- Covers the place where a cable enters a servo motor, turns its cores down into the housing and holds the cable against a 100 N pull.
- Datum: centre of a flat seat; the cable comes in from −y, its axis 4.5 mm above the seat.
- Housing hole for the cores: 11 across, at y = 2.5.
- Screws: M3 × 14 with captive toothed washers 6 across and 0.4 thick, at (±7.25, −11.5) and (7.25, 11.5). They should enter the housing by 5 mm and earth the block.
- Rubber bush round the cable: arch-shaped, 9.2 wide and 9.1 high when free, with an 8.7 mm shank and a 12 mm wide collar inside.
- Cable tie: 2.5 wide, drawn into the jacket right behind the collar; its head reaches 7.2 mm sideways from the cable's axis.
- Gasket: 1 mm nitrile, to be squeezed by a fifth.
- Room: 17 mm above the seat, 44 across it in y; a wall stands at x = −12.5.
- Splashing coolant. 18,000 a year.

At 18,000 a year a die pays, and A380 comes out with hollow, arch and screw holes cored, so nothing is machined. The die parts on the underside; the outside has 1.5° of draft.

The block is 24 × 32 × 11 mm. The arch is 9 mm wide at cable height and 9 mm high, 0.1 mm tighter per side than the bush, so it squeezes the rubber on the jacket. The wall on either side of the arch's inner end stops the bush's collar, which takes the pull from the cable tie behind it.

Underneath, a 1.15 mm rim stands on the housing round a rebate 0.8 mm deep. Metal meets metal, so the 1 mm gasket is always squeezed by a fifth, however hard the screws are driven.

The screw seats lie 8.6 mm above the housing: 14 − 0.4 − 8.6 leaves 5 mm of thread. The price of the low, narrow form is a wall of only about 1 mm between the arch and the screws beside it.

The part in build123d (millimetres):

```python
"""Outlet block."""

import math
from build123d import *

CAST_R = 0.6  # inside corners of castings
GASKET_GAP = 0.8
BLOCK_L, BLOCK_W, BLOCK_H = 24, 32, 11
BLOCK_WALL, BLOCK_ROOF, BLOCK_RIM = 3.4, 1.6, 1.15  # the rim stands on the housing, round the gasket
BLOCK_SCREW, BLOCK_SINK = (7.25, 11.5), (6.2, 2.4)
MOUTH_R, MOUTH_L = 4.5, 7.2  # the lead's way into a block


def pair(point):
    return [(-point[0], point[1]), point]


def slope(run, angle):
    return run * math.tan(math.radians(angle))


BLOCK_HOLES = [*pair((BLOCK_SCREW[0], -BLOCK_SCREW[1])), BLOCK_SCREW]


def outline(points, plane=Plane.XY):
    """A sketch through corners (u, v) or (u, v, corner radius)."""
    with BuildSketch(plane) as sketch:
        Polygon(*[p[:2] for p in points], align=None)
        for u, v, radius in (p for p in points if len(p) > 2):
            fillet(sketch.vertices().sort_by_distance((u, v, 0))[0], radius)
    return sketch.sketch


def half_section(points):
    """A sketch through corners (radius, z), to revolve about Z."""
    return outline(points, Plane.XZ)


def tapered(sketch, wide, narrow, angle):
    """The sketch at z = wide, shrinking by that draft on its way to z = narrow."""
    neutral, bodies = Plane((0, 0, wide), z_dir=(0, 0, narrow - wide)), []
    for face in sketch.faces():
        with BuildPart() as body:
            with BuildSketch(Plane.XY.offset(wide)):
                add(face)
            extrude(amount=narrow - wide)
            draft(body.faces() - body.faces().filter_by(Plane.XY), neutral, angle)
        bodies.append(body.part)
    return bodies


def core_pin(d, narrow, wide, angle):
    """A cored hole, d across at z = narrow."""
    with BuildPart() as pin:
        revolve(half_section([(0, narrow), (d / 2, narrow), (d / 2 + slope(abs(wide - narrow), angle), wide), (0, wide)]), Axis.Z)
    return pin.part


def block_room():
    """Inside of an outlet block at its underside, past the screw bosses."""
    x, y, near = BLOCK_L / 2 - BLOCK_WALL, BLOCK_W / 2 - BLOCK_WALL, MOUTH_L - BLOCK_W / 2 + 1
    boss = (BLOCK_SCREW[0] - 4.8, BLOCK_SCREW[1] - 4.8)
    return [(-x, near, 1.5), (x, near, 1.5), (x, boss[1], 1.5), (*boss, 3), (boss[0], y, 1.5), (-x, y, 1.5)]


def mouth_section(grow=0):
    """The arch that the lead comes in by, seen along the lead, over the seat."""
    with BuildSketch(Plane.XZ) as arch:
        with BuildLine():
            r = MOUTH_R + grow
            foot, top = (r + slope(MOUTH_R, 3), 0), (r, MOUTH_R)
            Polyline((-top[0], top[1]), (-foot[0], 0), foot, top)
            ThreePointArc(top, (0, MOUTH_R + r), (-top[0], top[1]))
        make_face()
    return arch.sketch


def block_body():
    with BuildPart() as body:
        with BuildSketch():
            RectangleRounded(BLOCK_L, BLOCK_W, 1.2)
        extrude(amount=BLOCK_H, taper=1.5)
        fillet(body.edges().group_by(Axis.Z)[-1], 0.5)
    return body.part


def block_hollow():
    with BuildPart() as hollow:
        add(tapered(outline(block_room()), 0, BLOCK_H - BLOCK_ROOF, 3.3))
        fillet(hollow.edges().group_by(Axis.Z)[-1], CAST_R)
        extrude(mouth_section().moved(Pos(0, MOUTH_L + 2 - BLOCK_W / 2)), amount=MOUTH_L + 2, dir=(0, -1, 0))
        with BuildSketch():
            RectangleRounded(BLOCK_L - 2 * BLOCK_RIM, BLOCK_W - 2 * BLOCK_RIM, 1)
        extrude(amount=GASKET_GAP)
    return hollow.part


floor = BLOCK_H - BLOCK_SINK[1]
with BuildPart() as block:
    add(block_body())
    add(block_hollow(), mode=Mode.SUBTRACT)
    with Locations(BLOCK_HOLES):
        add(core_pin(BLOCK_SINK[0], floor, BLOCK_H, 3), mode=Mode.SUBTRACT)
        add(core_pin(3.2, GASKET_GAP, floor, 2.5), mode=Mode.SUBTRACT)

result = block.part
```
